On a tracked machine, a square sleeve guides the slider that tensions the track. It must stand at a fixed height above a steel shelf. The piece between them is wanted, 600 a year.

- Datum: the shelf's top, and the sleeve's front end, measured rearward.
- Sleeve: 50 mm square, 200 mm long, its underside 65 mm above the shelf.
- Two 4 mm cheeks hold the tension screw's plate. They stand against the pedestal's sides, 50 mm apart, from 285 to 337 mm.
- The idler's fork can slide back until it meets the sleeve's front end. Its underside is 60 mm above the shelf.
- Load: up to 3.3 kN to the rear, 90 mm above the shelf, and side thrust when the machine turns.
- All the joints are permanent. Mud and water.

Height and width are set by the neighbours, so what remains is the section and the length. A closed tube resists twist when the track pushes sideways, which an open channel would do badly. But a single tube of 50 × 65 mm with 4 mm walls can't be sawn from stock: none is commonly rolled, and 600 × 0.346 m = 208 m a year is too little for a special one. So the pedestal is a stock tube of 50 × 50 × 4 mm, welded along both sides to a 50 × 15 mm flat bar under it, both 346 mm long. That makes the 65 mm, and weighs 4.0 kg, 1.7 kg more than the single tube would. S235 suits the welds to shelf, sleeve and cheeks.

The tube runs from 1 to 347 mm behind the sleeve's front end. At the rear it passes the cheeks by 10 mm, so the screw's push goes straight into it. At the front it stops 1 mm short of the sleeve. The fork hangs lower than the tube's top, and must meet the sleeve first.

The load tries to tip it: 3300 N × 90 mm = 297 N m. Over 346 mm of length, that is under 0.9 kN at the ends. It is powder coated with the hull.

CAD program (CadQuery, mm):

```python
"""Pedestal."""

import cadquery as cq

SHEET = 3
BAND = 18
LUG_H = 12
ROLLER_D = 134
ROLLER_Z = LUG_H + BAND + ROLLER_D / 2
AXLE_D = 40
BEAM = (50, 60, 3)
BEAM_BOTTOM = ROLLER_Z + AXLE_D / 2
SHELF_TOP = BEAM_BOTTOM + BEAM[1] + SHEET
IDLER_Z = 270
SLEEVE = 50
SLEEVE_WALL = 4
PEDESTAL_Y = (14, 360)
PEDESTAL_TOP = IDLER_Z - SLEEVE / 2
BAR = PEDESTAL_TOP - SHELF_TOP - SLEEVE  # thickness of the flat bar under the stock tube


def span(pair):
    return abs(pair[1] - pair[0])


def box_tube(width, height, wall, length):
    """Rectangular steel tube along y, centred on the origin."""
    outer = cq.Workplane("XY").box(width, length, height).edges("|Y").fillet(wall + 1)
    bore = (
        cq.Workplane("XY")
        .box(width - 2 * wall, length, height - 2 * wall)
        .edges("|Y")
        .fillet(1)
    )
    return outer.cut(bore)


# welded to the tube along both sides
bar = (
    cq.Workplane("XY")
    .box(SLEEVE, span(PEDESTAL_Y), BAR)
    .translate((0, 0, -(SLEEVE + BAR) / 2))
)
pedestal = box_tube(SLEEVE, SLEEVE, SLEEVE_WALL, span(PEDESTAL_Y)).union(bar)

result = pedestal.translate((0, 0, BAR / 2))  # centred on the origin
```
